Design the threaded seat for a sight glass, a hose adaptor or a drain plug on the outside of a hydraulic tank's wall, which is 3 mm sheet. Each fitting has an M16 x 1.5 thread 12 mm long and seals with a captive ring under a 22 mm hexagon. The lowest seat's centre is only 27 mm above the tank's floor edge. It holds unpressurised oil on a shaking demolition machine; fittings come out at oil changes. With three on a tank, 750 are needed yearly.

Three millimetres of sheet would give an M16 x 1.5 thread two turns, too few for a drain plug that is opened again and again. This piece adds 12 mm, which is eight turns and the whole length of the fitting's thread.

It is a 44 mm square of S355 plate with 8 mm corner radii and one tapped hole in the middle. Laser cutting makes it cheaper than a turned ring, and the plate's flat face is what the sealing ring needs. The square leaves at least 9 mm round the hexagon, so the weld along the edge stays away from the seal.

Half its height is 22 mm, so at the lowest port it ends 5 mm above the floor's edge and leaves that seam free. The thread is tapped before the tank is closed, so that no chips stay inside.

The part in FreeCAD (millimetres):

```python
"""Tank boss."""

import FreeCAD as App
import Part
from FreeCAD import Vector

RAIL_T = 12
PORT_D = 16

part = Part.makeBox(44, 44, RAIL_T, Vector(-22, -22, 0))
corners = [e for e in part.Edges if e.BoundBox.ZLength > RAIL_T / 2]
part = part.makeFillet(8, corners)
part = part.cut(Part.makeCylinder(PORT_D / 2, RAIL_T + 2, Vector(0, 0, -1)))

result = part
Part.show(result)
```
